A quadcopter without legs lands on its belly, on grass and gravel. Something replaceable has to take the wear under the nose.

- Mates with the flat underside of the floor plate, which is 2.5 mm thick. Its nose ends at x = -220 mm and is 91 mm wide at x = -175 mm (x from the centre of the electronics stack, toward the tail).
- Two M4 threads are available above the floor, at x = -183, y = ±33.5 mm.
- Elsewhere, screw heads stand 2.2 mm below the floor; they should not be lower than this piece.
- Nothing on its own lower face may catch.
- M3 screw heads sit under the floor at x = -190, y = ±5 mm and must stay reachable.
- Craft mass 5 kg. 1,000 pieces a year.

A 2.5 mm thickness puts the wearing face 0.3 mm below the other screw heads. Carbon-epoxy sheet of that gauge is routed to shape, and a worn piece comes off with two screws.

Only the rim of the nose needs cover, so the piece is an open bow instead of a full plate. It leaves the M3 heads free and saves mass. The front bar is 5.5 mm wide, at x = -222.5 to -217 mm, so it reaches 2.5 mm ahead of the floor's edge. The sides widen to about 98 mm overall, so they stand outside the floor plate too. Large radii at the front corners keep them from digging in.

Each side ends in a pad round its screw. The holes are countersunk to 8.6 mm at 90 degrees, so the heads lie flush in the wearing face.

The model, in FreeCAD:

```python
"""Nose skid. Drawn with its countersinks up; it is fitted turned over."""

import math

import FreeCAD as App
import Part
from FreeCAD import Vector

PLATE = 2.5
CORNER = 1.6  # least inside radius of a routed outline
M4_CLEAR = 4.2
FLAT_HEAD, SINK_RIM = 8, 0.3  # head of DIN 7991 M4: across, and its upright rim
SINK_D = FLAT_HEAD + 2 * SINK_RIM  # at this width the heads lie flush in the wearing face
NOSE_STANDOFF = (-183, 33.5)
SKID_OUTLINE = [(-222.5, 42, 14), (-177, 49), (-167, 41),  # a bow round the nose
                (-179, 27.5, 4), (-188.5, 27.5, 4), (-190, 40.5, 4), (-217, 37, 9)]


def mirrored(places):
    """The places on the far half with their twins on the near half."""
    return [(x, side * y) for x, y in places for side in ((1, -1) if y else (1,))]


def whole(half):
    """A symmetric outline from its far half."""
    return [*half, *((x, -y, *r) for x, y, *r in reversed(half) if y)]


def shape(corners, radius=CORNER):
    """A flat face with rounded corners."""
    points = [Vector(c[0], c[1], 0) for c in corners]
    arcs = []
    for i, corner in enumerate(corners):
        r = corner[2] if len(corner) > 2 else radius
        p = points[i]
        back = (points[i - 1] - p).normalize()
        ahead = (points[(i + 1) % len(points)] - p).normalize()
        half_angle = back.getAngle(ahead) / 2
        inward = (back + ahead).normalize()
        setback = r / math.tan(half_angle)
        arcs.append((p + back * setback,
                     p + inward * (r / math.sin(half_angle) - r),
                     p + ahead * setback))
    edges = []
    for i, (start, middle, end) in enumerate(arcs):
        edges.append(Part.LineSegment(arcs[i - 1][2], start).toShape())
        edges.append(Part.Arc(start, middle, end).toShape())
    return Part.Face(Part.Wire(edges))


part = shape(whole(SKID_OUTLINE)).extrude(Vector(0, 0, PLATE))

sink_depth = (SINK_D - M4_CLEAR) / 2  # 90 degree countersink
for x, y in mirrored([NOSE_STANDOFF]):
    hole = Part.makeCylinder(M4_CLEAR / 2, PLATE, Vector(x, y, 0))
    sink = Part.makeCone(M4_CLEAR / 2, SINK_D / 2, sink_depth, Vector(x, y, PLATE - sink_depth))
    part = part.cut(hole).cut(sink)

result = part
Part.show(result)
```
